Thin sheet dents between its supports. Under the load-carrying hatch of a guided vehicle, two lengthwise members stiffen the sheet between four cross ribs. They also keep the hatch from sliding lengthwise.

Datum: the hatch's middle for lengths, the underside of its sheet for depths.
- Ribs: 4 mm thick, at ±75 and ±225 mm, flush with the sheet. Each has a notch open at the top, 4.6 mm wide and 12.3 mm deep, where this part crosses.
- Deck opening: 600 mm long. The deck's edge lies between 10 and 12 mm down. Sliding should stay within about 3 mm each way.
- Cables run 45 mm down.
- Load: 1 N per mm of length, from the sheet, to which the part stays fixed.
- The hatch is set on by hand, often without a clear view of the opening.
- 120 a year.

Stiffness and location matter more than strength here. The part is a laser-cut strip of 4 mm S235, 24 mm deep, standing on edge.

It is 596 mm long, so its ends stand 2 mm inside the opening and stop the hatch against the deck's edge. The end faces are upright down to 16 mm, past the deck's thickness. Below that, the corners are cut off by 8 mm at 45°, which leads the hatch in when it is set down blind.

Four notches from below, 4.6 mm wide and 12.3 mm deep, fit over the ribs. The 11.7 mm left above each notch drops into the rib's own notch with 0.6 mm to spare, so both parts reach the sheet and can be welded to it.

The load on the 73 mm overhang bends this remaining section most, over the outer ribs, with 1 x 73²/2 = 2.7 N m, or 29 MPa.

The model, in CadQuery:

```python
"""Hatch stringer. Halved into the ribs; its ends locate the hatch along the opening."""

import cadquery as cq

OPENING_L = 600
RIB_T = 4
RIB_XS = (-225, -75, 75, 225)
STRINGER_H = 24
LAP = (4.6, 12.3)
HATCH_PLAY = 2

end = OPENING_L / 2 - HATCH_PLAY
half = [(end - 8, -STRINGER_H), (end, 8 - STRINGER_H), (end, 0)]

stringer = (
    cq.Workplane("XZ")
    .polyline(half + [(-x, z) for x, z in half[::-1]])
    .close()
    .extrude(RIB_T / 2, both=True)
)
laps = (
    cq.Workplane("XZ")
    .pushPoints([(x, -STRINGER_H + LAP[1] / 2) for x in RIB_XS])
    .rect(*LAP)
    .extrude(RIB_T, both=True)
)

result = stringer.cut(laps)
```
